Two of these blades make one rotor of a small quadcopter, turning clockwise seen from above at up to 8,000 rpm and lifting 0.68 N together; with four in each aircraft, 800,000 are needed a year. Each swings freely about a screw 5.2 mm from the rotor's axis, with a 2.5 mm shoulder standing 4.2 mm above the motor's flat top and a head 3.9 mm across and 1.1 mm high. The nearest wall is 65 mm from the rotor's axis, and the blade must survive knocks from beginners, fold by hand and need no lubrication.

Lift at low power calls for the longest blade that fits. The tip is 56.2 mm from the pivot, so the rotor's radius is 61.5 mm, 3.5 mm short of the wall.

Glass-filled nylon keeps a section of about 1 mm stiff and runs dry on the steel screw. Injection moulding forms the twist directly. Pitch falls from about 19° at 17 mm from the pivot to about 10° at 52 mm, because the outer part moves faster. The blade is 14.4 mm wide at most, and 1.5 mm thick at the root thinning to 0.9 mm.

The root is a 6 mm barrel with a 2.65 mm bore and 0.15 mm of end play, and the screw's head sinks into it. At 8,000 rpm a blade of about 1.0 g pulls with 0.0010 × 0.028 × 838² ≈ 20 N. On some 7 mm² beside the barrel that is 2.9 MPa, little for this material.

The part in FreeCAD (millimetres):

```python
"""Clockwise blade."""

import math

import FreeCAD as App
import Part
from FreeCAD import Vector

DRAFT = 1.0
RIB_DRAFT = 0.6
PLAY = 0.15
BARREL_D = 6
BARREL_H = 5.2
SHOULDER_D = 2.5
SHOULDER_L = 4.2
PIVOT_HEAD_D = 3.9
BLADE_ROWS = [
    (1.6, 2.1, 4.2, -2.0, 3.7, 0.0, 1.5),
    (6, 3.6, 5.1, -4.7, 2.9, 0.3, 1.4),
    (11, 5.5, 5.9, -7.2, 1.7, 0.8, 1.3),
    (17, 6.1, 6.1, -8.3, 1.0, 1.1, 1.2),
    (25, 5.8, 5.7, -8.6, 1.0, 1.1, 1.1),
    (35, 4.9, 5.3, -7.9, 1.5, 0.9, 1.0),
    (45, 3.8, 4.8, -6.4, 2.4, 0.6, 0.9),
    (52, 3.0, 4.5, -4.7, 3.2, 0.4, 0.9),
    (56.2, 2.4, 4.3, -2.6, 3.8, 0.2, 0.9),
]
BLADE_EDGE, BLADE_THIN = 0.55, 0.9


def lean(height, angle=DRAFT):
    return abs(height) * math.tan(math.radians(angle))


def pin(d, z0, z1, draft):
    """A round of diameter d at z0, drawn to z1 and narrowing by the draft on the way."""
    return Part.makeCone(d / 2, d / 2 - lean(z1 - z0, draft), abs(z1 - z0), Vector(0, 0, z0), Vector(0, 0, math.copysign(1, z1 - z0)))


def eased(rows, at):
    """The row at this place, on curves through the given rows that never overshoot them."""
    rates = [[(v - u) / (b[0] - a[0]) for u, v in zip(a, b)] for a, b in zip(rows, rows[1:])]
    slopes = [rates[0], *([2 * p * q / (p + q) if p * q > 0 else 0 for p, q in zip(a, b)] for a, b in zip(rates, rates[1:])), rates[-1]]
    k = max(i for i in range(len(rows) - 1) if i == 0 or rows[i][0] <= at)
    h = rows[k + 1][0] - rows[k][0]
    t = (at - rows[k][0]) / h
    return [(1 + 2 * t) * (1 - t) ** 2 * a + t * (1 - t) ** 2 * h * p + t * t * (3 - 2 * t) * b + t * t * (t - 1) * h * q for a, b, p, q in zip(rows[k], rows[k + 1], slopes[k], slopes[k + 1])]


def stations(rows, count):
    return [eased(rows, rows[0][0] + (rows[-1][0] - rows[0][0]) * i / (count - 1)) for i in range(count)]


def curve(controls, degree):
    spans = len(controls) - degree
    spline = Part.BSplineCurve()
    spline.buildFromPolesMultsKnots(controls, [degree + 1] + [1] * (spans - 1) + [degree + 1], list(range(spans + 1)), False, degree)
    return spline.toShape()


def turned(profile):
    """A solid of revolution about z from a profile of (radius, z)."""
    points = [Vector(r, 0, z) for r, z in profile]
    return Part.Face(Part.makePolygon(points + points[:1])).revolve(Vector(0, 0, 0), Vector(0, 0, 1), 360)


def blade_line(row, s):
    """A point of the blade's camber line, from the leading edge (s = 0) to the trailing edge (s = 1)."""
    x, lead, lead_z, trail, trail_z, camber, _ = row
    return Vector(x, lead + (trail - lead) * s, lead_z + (trail_z - lead_z) * s + camber * 4 * s * (1 - s))


def blade_section(row):
    thick = [(0, BLADE_EDGE), (0.02, BLADE_THIN), (0.2, row[6]), (0.45, row[6]), (0.75, (row[6] + BLADE_THIN) / 2), (0.98, BLADE_THIN), (1, BLADE_EDGE)]
    upper, lower = ([blade_line(row, s) + Vector(0, 0, way * t / 2) for s, t in thick] for way in (1, -1))
    return Part.Wire([
        curve(upper, 2),
        Part.LineSegment(upper[-1], lower[-1]).toShape(),
        curve(lower[::-1], 2),
        Part.LineSegment(lower[0], upper[0]).toShape(),
    ])


def make_blade_ccw():
    """About its pivot, z from the motor's flat top."""
    blade = Part.makeLoft([blade_section(row) for row in stations(BLADE_ROWS, 20)], True, False, False, 8)
    waist = BLADE_ROWS[0][2]
    barrel = turned([(0, PLAY / 2), (BARREL_D / 2 - 0.15, PLAY / 2), (BARREL_D / 2, waist), (BARREL_D / 2, BARREL_H - 0.2), (BARREL_D / 2 - 0.2, BARREL_H), (0, BARREL_H)])
    blade = blade.fuse(barrel).removeSplitter()
    blade = blade.cut(pin(SHOULDER_D + PLAY, SHOULDER_L, 0, -RIB_DRAFT))
    return blade.cut(pin(PIVOT_HEAD_D + 0.2, SHOULDER_L - PLAY / 2, BARREL_H + 1, -DRAFT))


part = make_blade_ccw()

result = part.mirror(Vector(0, 0, 0), Vector(0, 1, 0))
Part.show(result)
```
